Under each motor of a spraying drone a spray nozzle hangs in the downwash. Its holder above is a blind socket, 16 mm bore and 20 deep, with an M3 cross screw 12 below the socket's floor. The bought nozzle has a spigot 13.2 mm across and 20 long, fixed by a 2.9 mm cross screw 12 from its shoulder. That shoulder should hang 100 to 150 mm below the socket's floor, and both screws lie in one plane so that the spray fan faces the right way. The nozzle weighs 37 g; a landing at three times its weight makes that about 1 N. Expect constant wetting with farm chemicals, and 4,000 a year.

With a load of about 1 N, the two fits decide the section. Drawn 6061 tube, 15.875 mm across with a 1.2 mm wall, slips into the 16 mm socket and leaves a bore of 13.475 for the 13.2 spigot. It is a stock size, so the rod needs only a saw and a drill, and is then anodised against the chemicals.

The length is 128 mm, within the range asked for. A 3.4 mm hole runs right across the tube 12 mm from each end. Both are drilled in the same direction, so the nozzle can't be fitted askew. The rod is the same from either end, and can't go in upside down.

The part in CadQuery (millimetres):

```python
"""Nozzle rod, upright: z = 0 is its lower end, on the nozzle's shoulder, and the socket's floor is at z = 128."""

import cadquery as cq

M3_CLEAR = 3.4
ROD_D = 15.875
ROD_WALL = 1.2
ROD_L = 128
ROD_SCREW_AT = 12


def tube(d, wall, length):
    """Feature: a length of round tube up from z = 0."""
    return cq.Workplane("XY").circle(d / 2).circle(d / 2 - wall).extrude(length)


screw_holes = (
    cq.Workplane("XZ")
    .pushPoints([(0, ROD_SCREW_AT), (0, ROD_L - ROD_SCREW_AT)])
    .circle(M3_CLEAR / 2)
    .extrude(ROD_D, both=True)
)

rod = tube(ROD_D, ROD_WALL, ROD_L).cut(screw_holes)

result = rod
```
